- Closes one mouth of a round bay in a toy car's body, where spare wire is stowed, and must come out again by hand.
- Datum: the bay's axis and the body's side face.
- Bay: 20 mm deep, about 25 mm across near this mouth, with small ribs standing in to a 24.1 mm circle. A 15 mm gap runs along its underside.
- One lead, 1 mm over its insulation, leaves at the bay's wall and must not be pinched.
- At least 12 mm of the depth stays free for wire.
- The only load is the springy wire behind it.
- 20,000 a year, used outdoors in the dry.

The bay is neither quite round nor closed, so the plug has to follow its shape. Soft EVA foam does that and holds by its own squeeze. It is die-cut from sheet.

The disc is cut 26 mm across, about 1 mm over the bay, so it grips the wall and closes round the ribs. It is 5 mm thick, enough to stand square in the mouth, and leaves about 15 mm for the wire.

A round nick, 1.8 mm deep, lets the lead out. Part of that depth lies in the squeezed rim; about 1.3 mm remains inside the bay's wall for the 1 mm lead. The nick is cut by the same die, and the child turns the disc until it meets the lead.

The part in CadQuery (millimetres):

```python
"""Bay plug. Z runs outward along the bay's axis from the plug's inner face, which lies 5.1 mm inside the body's side face."""

import cadquery as cq

PLUG_D = 26
PLUG_T = 5
PLUG_NICK_R = 2.6
PLUG_NICK_DEPTH = 1.8

plug = cq.Workplane("XY").circle(PLUG_D / 2).extrude(PLUG_T)

# the red lead's way out
nick = (
    cq.Workplane("XY")
    .center(PLUG_D / 2 + PLUG_NICK_R - PLUG_NICK_DEPTH, 0)
    .circle(PLUG_NICK_R)
    .extrude(PLUG_T)
)

result = plug.cut(nick)
```
